Under the circuit boards of a quadcopter lie eight steel nuts on conducting carbon, and the boards' solder joints must never reach them. The barrier rests on the nuts, which are 6 mm across with level tops, centred on squares of 30.5 and 20 mm. Screw tips of 3 mm diameter stand 1 mm above the inner nuts. At each outer nut a 4.2 mm spigot passes through and seats on the steel. The post's flange is then 2.5 mm above the nut, and a silicone ring of 1.8 mm cord under it must hold the barrier down with 15 to 20% squeeze. Thread locker is used all round. The boards sit 8.3 mm above the nuts, and 5 mm standoffs at (±12.5, ±25) mm from the centre limit the room. Make 2,000 a year.

PET insulates, stands thread locker and laser-cuts cleanly with no tooling. The ring settles the thickness: a 1 mm sheet leaves 1.5 mm under the flange, which squeezes the 1.8 mm cord by 17%.

The sheet is closed over the inner nuts. Holes of 3.5 mm for the screw tips would leave four ends of bare steel level with its top, and a solder joint or stray wire that touched the sheet there would meet metal. The designer of the inner screws is therefore asked to shorten them from 12 to 10 mm. The tips then end 1 mm below the tops of the nuts, with 2.4 mm still in the thread, and the sheet covers them.

This sheet must not be fitted over 12 mm screws: it would ride on their tips, 1 mm above the nuts, and leave the ring 0.5 mm instead of 1.5 mm. The spigots get 4.4 mm holes.

The body is a 35.5 mm square with corners rounded about the outer holes at 2.5 mm. That alone would leave 0.3 mm of material round each hole, so round ears of 3.3 mm radius raise it to 1.1 mm and give the ring a seat. The ears blend into the sides with 1 mm radii.

The model, in CadQuery:

```python
"""Insulator."""

import cadquery as cq

INSULATOR_THICK = 1
STACK = 30.5  # 30.5 x 30.5 flight controller pattern, M3
QUADRANTS = [(1, 1), (-1, 1), (-1, -1), (1, -1)]
STACK_HOLES = [(sx * STACK / 2, sy * STACK / 2) for sx, sy in QUADRANTS]
POST_NECK_D = 4.2  # of neck and spigot
INSULATOR = 35.5  # closed over the inner nuts, so their screws must be 10 mm long, not 12
INSULATOR_HOLE = POST_NECK_D + 0.2
EAR_R, EAR_BLEND = 3.3, 1

ears = cq.Workplane("XY").pushPoints(STACK_HOLES).circle(EAR_R).extrude(INSULATOR_THICK)

sheet = (
    cq.Workplane("XY")
    .rect(INSULATOR, INSULATOR)
    .extrude(INSULATOR_THICK)
    .edges("|Z")
    .fillet((INSULATOR - STACK) / 2)
    .union(ears)
)

# the corners where the ears meet the straight sides
sheet = (
    sheet.edges("|Z")
    .filter(lambda e: abs(max(abs(e.Center().x), abs(e.Center().y)) - INSULATOR / 2) < 1e-3)
    .fillet(EAR_BLEND)
)

result = (
    sheet.faces(">Z")
    .workplane(origin=(0, 0, 0))
    .pushPoints(STACK_HOLES)
    .hole(INSULATOR_HOLE)
)
```
